The return pulley of a toothed belt stands at the tip of a robot arm between two upright supports, one at each side. This is the support.

Datum: the top face and inner edge of a 50 mm wide cross tube with 8 mm corner radii.
- It is welded to the tube's top.
- M12 axle bolt: 98 mm above the top face, 1 mm inward of the inner edge.
- The axle must move at least 5 mm inward to lay the belt on and 8 mm outward to tighten it. It must be adjustable at each side, to square the pulley.
- Belt load on each support: 950 N steady, 1,650 N at peak, pulling inward.
- 240 a year.

Everything here lies in one plane, so it is a laser-cut plate of S235, 12 mm thick, with a round top of 42 mm radius about the slot.

The slot is 29 × 13.5 mm. It gives the axle 7.5 mm to slacken and 9.5 mm to tighten. From the inner edge an M6 thread runs in the middle of the plate to the slot, 27.5 mm long. A jack screw there pushes the axle outward against the belt, and with one at each side the pulley can be set square. The plate's thickness leaves 3 mm of steel beside the thread.

The foot is 84 mm long, but only about 34 mm of it rests on the flat of the tube. The peak moment there is 1,650 × 98 = 162 Nm, which makes 70 MPa over 12 × 34 mm. That is the weakest place, and acceptable.

The model, in CadQuery:

```python
"""Idler cheek."""

import math
import cadquery as cq

CLEAR = {4: 4.5, 5: 5.5, 6: 6.6, 8: 9, 10: 11, 12: 13.5, 16: 18}  # ISO 273 clearance holes, except M16, which has 17.5 there
ARM_Z = 885
BEAM_H = 100
ARM_TOP = ARM_Z + BEAM_H / 2
PULLEY_Z = 1025
BELT_PITCH = 8
PULLEY_TEETH = 26
PULLEY_R = PULLEY_TEETH * BELT_PITCH / (2 * math.pi)
IDLER_TEETH = 32
IDLER_R = IDLER_TEETH * BELT_PITCH / (2 * math.pi)  # of the belt's pitch line
IDLER_Z = PULLEY_Z - PULLEY_R + IDLER_R
CHEEK_T = 12
CHEEK_R = 42
CHEEK_SLOT = 29
AXLE_D = 12
JACK_D = 6

CHEEK_RISE = IDLER_Z - ARM_TOP

cheek = (
    cq.Workplane("XY")
    .moveTo(-CHEEK_R, 0)
    .lineTo(CHEEK_R, 0)
    .lineTo(CHEEK_R, CHEEK_RISE)
    .threePointArc((0, CHEEK_RISE + CHEEK_R), (-CHEEK_R, CHEEK_RISE))
    .close()
    .moveTo(0, CHEEK_RISE)
    .slot2D(CHEEK_SLOT, CLEAR[AXLE_D])  # the belt is tightened here
    .extrude(CHEEK_T)
)
jack = (
    cq.Workplane("YZ", origin=(0, CHEEK_RISE, CHEEK_T / 2))
    .circle(JACK_D / 2)
    .extrude(CHEEK_R)
)

result = cheek.cut(jack)
```
